This wall closes the rear of a battery box on an outdoor machine; the box's floor and sides are one U of 2 mm sheet, 566 mm wide and 236 mm high outside, with 4 mm outer bend radii. Heights count from the underside of the floor, sideways sizes from the middle. Two 9 mm battery cables, which carry up to 110 A, leave through the wall 14 mm to either side at 170 mm height. A removable lid overlaps the wall down to 215.5 mm, 0.6 mm off its face, and is held by two M5 screws 25 mm to either side at 223.5 mm. The batteries rest on the floor and are clamped there; 150 walls are needed a year.

The wall carries no battery weight, so it is a flat 2 mm S235 sheet, the same as the U, and is welded to its edge. Its outline repeats the U: 566 × 236 mm with 4 mm lower corners, so the seam runs flush all round.

M5 in 2 mm of sheet would have only two and a half threads. The lid's screws therefore go into rivet nuts, for which the wall has two 7 mm holes. The rivet nuts' thin flat heads fit the 0.6 mm gap under the lid.

The cables pass through two 20 mm holes with rubber grommets, because a bare laser edge would cut the insulation. The holes leave 8 mm of sheet between them and end at 180 mm, well below the lid's edge, so the lid lifts off without disturbing the cables.

The part in CadQuery (millimetres):

```python
"""Battery box back."""

import cadquery as cq

SIDES = (-1, 1)
FLOOR = 60
RAIL_H = 120
BEARER_H = 60
RIVET_NUT = {5: (7, 12), 6: (9, 14), 8: (11, 15.5)}
SHEET = 2
BOX_W = 566
BOX_H = 236
BOX_Z = FLOOR + RAIL_H + BEARER_H
LID_SCREW_Y = 25
LID_SCREW_DOWN = 16
LID_TOP = BOX_H + 1.5 + SHEET
BOX_HOLE_Z = 410
BOX_HOLE_Y = 14
DUCT_D = 20


def feet(at, half):
    return [(at[0] + s * half, at[1]) for s in SIDES]


duct = True

part = (
    cq.Workplane("XY")
    .box(BOX_W, BOX_H, SHEET, centered=(True, False, False))
    .edges("|Z")
    .edges("<Y")
    .fillet(2 * SHEET)
)
part = part.cut(
    cq.Workplane("XY")
    .pushPoints(feet((0, LID_TOP - LID_SCREW_DOWN), LID_SCREW_Y))
    .circle(RIVET_NUT[5][0] / 2)
    .extrude(SHEET)
)
if duct:
    part = part.cut(
        cq.Workplane("XY")
        .pushPoints(feet((0, BOX_HOLE_Z - BOX_Z), BOX_HOLE_Y))
        .circle(DUCT_D / 2)
        .extrude(SHEET)
    )

result = part
```
